The battery box under our drone needs a floor. Datum: the aircraft's centre, x right, y to the rear, all in mm.

- M4 screws into posts: (±154, -102), (±152, 49) and (±121.5, ±104).
- Two cross bars lie on the floor at y ±104. Each has an M3 screw at x 0 and takes the payload's M5 screws at x ±80.
- Side walls, 2 mm thick, stand at x ±128, with 14 mm tabs at y -115 and 20.
- The front wall, also 2 mm, stands at y -160, with tabs at x ±45.
- The door, also 2 mm, closes the rear at y 110. It has no tabs and is screwed to the posts at (±121.5, 104).

The bars carry the 20 kg payload and the batteries; the floor holds the walls square and closes the box. The packs warm up in use and need air. Crews also want four places to tie light gear, near the outer posts. Keep within 360 x 300 mm. Light rain. 200 a year.

With the heavy loads in the cross bars, the floor is a locating plate. I rout it from 3 mm phenolic laminate, which is light, doesn't conduct under the packs and needs no tooling for 200 a year.

The outline is 336 mm wide, but only at the outer posts. Between them the edges draw in to x ±148, which saves weight and still leaves 19 mm outside the side walls.

The tab slots are 2.2 mm wide for the 2 mm walls, with round ends that the cutter leaves anyway. They are 16.2 mm long overall, so the tabs enter freely. Screw holes have normal clearance: 4.5 mm for M4, 5.5 mm for the payload's M5.

Sixty-four 4.5 mm holes on a 20 mm grid let air in under the packs, and use the same size as the post holes. They all lie between the payload's four M5 screws, so a payload with a flat top, screwed straight to the floor, would cover every one. I therefore glue a bought aluminium spacer, 5 mm long, 10 mm across and bored for M5, under the floor at each of those screws, where crews can't forget it. Around a 160 x 208 mm top that leaves 3480 mm² for air between the spacers, against 1018 mm² in the holes, and the top clears the M3 screws' heads. The screws clamp the spacers, so the glue only keeps them in place while no payload hangs there. I ask the payload's designer for screws 5 mm longer. The model below is the routed plate alone, without the spacers. Four 7 mm eyes beside the outer posts take cords.

The part in build123d (millimetres):

```python
"""Box floor."""

import math
from build123d import *

CLEAR = {2.5: 2.9, 3: 3.4, 4: 4.5, 5: 5.5}
PLATE_T = 3
WALL_T = 2
TAB_L = 14
SLOT_W = 2.2
BOX_X = 128
BOX_FRONT = -160
BOX_REAR = 110
FLOOR = [(139, -165, 3), (168, -108, 8), (168, -60, 8), (148, -35, 8), (148, 28, 8), (168, 56, 8), (168, 88, 8), (138, 115, 5)]
BOX_POSTS = [(s * x, y) for s in (-1, 1) for x, y in ((154, -102), (152, 49))]
SIDE_TABS = [-115, 20]
FRONT_TABS = [-45, 45]
FLOOR_VENTS = [(x, y) for x in range(-70, 71, 20) for y in range(-95, 46, 20)]
FLOOR_EYE_D, FLOOR_EYES = 7, [(s * 152, y) for s in (-1, 1) for y in (-114, 76)]
DOOR_POST = 10
DOOR_POST_X, BEARER_Y = BOX_X - WALL_T / 2 - DOOR_POST / 2 - 0.5, [-104, BOX_REAR - WALL_T / 2 - DOOR_POST / 2]
DOOR_POSTS = [(s * DOOR_POST_X, y) for y in BEARER_Y for s in (-1, 1)]  # a square post stands on each end of a bearer, and the rear pair takes the door
HARD_POINT_X = 80  # the payload's screws; a 5 mm spacer is glued under the floor at each, so that a flat top leaves the vents open
RAIL_X = 116
RAIL_SCREW_IN = 3.5


def outline(points):
    """A face through corners (x, y), or (x, y, radius) where they are rounded."""
    corners, ends, edges = [Vector(p[0], p[1]) for p in points], [], []
    for k, (p, at) in enumerate(zip(points, corners)):
        a, b = (corners[k - 1] - at).normalized(), (corners[(k + 1) % len(points)] - at).normalized()
        radius, half = p[2] if len(p) > 2 else 0, math.radians(a.get_angle(b)) / 2
        ends.append((at + a * (radius / math.tan(half)), at + (a + b).normalized() * (radius / math.sin(half) - radius) if radius else None, at + b * (radius / math.tan(half))))
    for k, (start, middle, end) in enumerate(ends):
        if (start - ends[k - 1][2]).length > 1e-5:
            edges.append(Edge.make_line(ends[k - 1][2], start))
        if middle is not None:
            edges.append(Edge.make_three_point_arc(start, middle, end))
    face = Face(Wire(edges))
    return face if face.normal_at().Z > 0 else -face


def both_sides(half):
    """Corners right of the y axis, and their mirror image."""
    return [*half, *((-p[0], *p[1:]) for p in reversed(half) if p[0])]


def holes(points, d):
    """Holes in the sketch that is being built."""
    with Locations(*points):
        Circle(d / 2, mode=Mode.SUBTRACT)


def tab_slots(points, angle, length=TAB_L):
    with Locations(*points):
        SlotCenterToCenter(length, SLOT_W, rotation=angle, mode=Mode.SUBTRACT)


SIDE_SLOTS, FRONT_SLOTS = [(s * BOX_X, y) for s in (-1, 1) for y in SIDE_TABS], [(x, BOX_FRONT) for x in FRONT_TABS]
HARD_POINTS, RAIL_SCREWS = ([(s * x, y) for s in (-1, 1) for y in BEARER_Y] for x in (HARD_POINT_X, RAIL_X - RAIL_SCREW_IN))
BEARER_SCREWS = [(0, y) for y in BEARER_Y]

with BuildPart() as floor:
    with BuildSketch():
        add(outline(both_sides(FLOOR)))
        holes(BOX_POSTS + DOOR_POSTS, CLEAR[4])
        holes(BEARER_SCREWS, CLEAR[3])
        holes(HARD_POINTS, CLEAR[5])
        holes(FLOOR_VENTS, CLEAR[4])
        holes(FLOOR_EYES, FLOOR_EYE_D)
        tab_slots(SIDE_SLOTS, 90)
        tab_slots(FRONT_SLOTS, 0)
    extrude(amount=PLATE_T)

result = floor.part
```
